- Drives the table of a stick-slip stage: a clamp on the table grips the rod, which moves slowly one way and snaps back, up to 800 times a second.
- Datum: the seat on the motor's boss, z along the rod.
- Boss: 3 mm wide, with an M1.6 thread 2.4 mm deep and open at its far end, where there is 1 mm of room.
- Clamp: two plastic liner halves with a 2 mm bore, pressed on with 11 N. They slide between z 1.0 and z 17.6 and slip at about 4.5 N.
- Life: a million runs of 10 mm out and back, dry.
- The rod must end before z 18.4.
- It is screwed in tightly without marking the sliding surface.

Dry sliding for 20 km asks for a hard, smooth, rustproof surface. I turn the rod from 17-4PH, age-harden it, grind it centreless to 2 mm and polish it.

It is 18 mm long, which leaves 0.4 mm beyond the liner at the far end of its run. A collar of 3 mm seats on the boss and is as wide as the boss itself. Two flats, 2.5 mm across, take a spanner, so no tool touches the running surface. The collar is 0.7 mm thick and so ends 0.3 mm before the liner's nearest position.

The stud is 2.6 mm long. A relief of 1.15 mm diameter and 0.9 mm length behind the collar lets the thread run out and the collar seat flat. About 1.5 mm of thread is engaged. Both ends have 0.2 mm chamfers, and the one at the free end leads the liners on.

CAD program (OpenSCAD, mm):

```openscad
// Friction rod. The collar seats at z = 0 and takes a spanner; an M1.6 stud lies below it.

$fn = 96;

M1_6 = 1.6;
ROD_D = 2;
ROD_L = 18;
ROD_CHAMFER = 0.2;
COLLAR_D = 3;
COLLAR_L = 0.7;
COLLAR_FLATS = 2.5;
STUD_L = 2.6;
RELIEF_D = 1.15;
RELIEF_L = 0.9;

module collar() {
    linear_extrude(COLLAR_L)
        intersection() {
            circle(d = COLLAR_D);
            square([COLLAR_FLATS, COLLAR_D + 1], center = true);
        }
}

// Stud, relief and rod in one turned profile; the relief runs on into the collar.
module shaft() {
    rotate_extrude()
        polygon([
            [0, -STUD_L],
            [M1_6 / 2 - ROD_CHAMFER, -STUD_L],
            [M1_6 / 2, -STUD_L + ROD_CHAMFER],
            [M1_6 / 2, -RELIEF_L],
            [RELIEF_D / 2, -RELIEF_L],
            [RELIEF_D / 2, COLLAR_L / 2],
            [ROD_D / 2, COLLAR_L / 2],
            [ROD_D / 2, ROD_L - ROD_CHAMFER],
            [ROD_D / 2 - ROD_CHAMFER, ROD_L],
            [0, ROD_L]
        ]);
}

union() {
    collar();
    shaft();
}
```
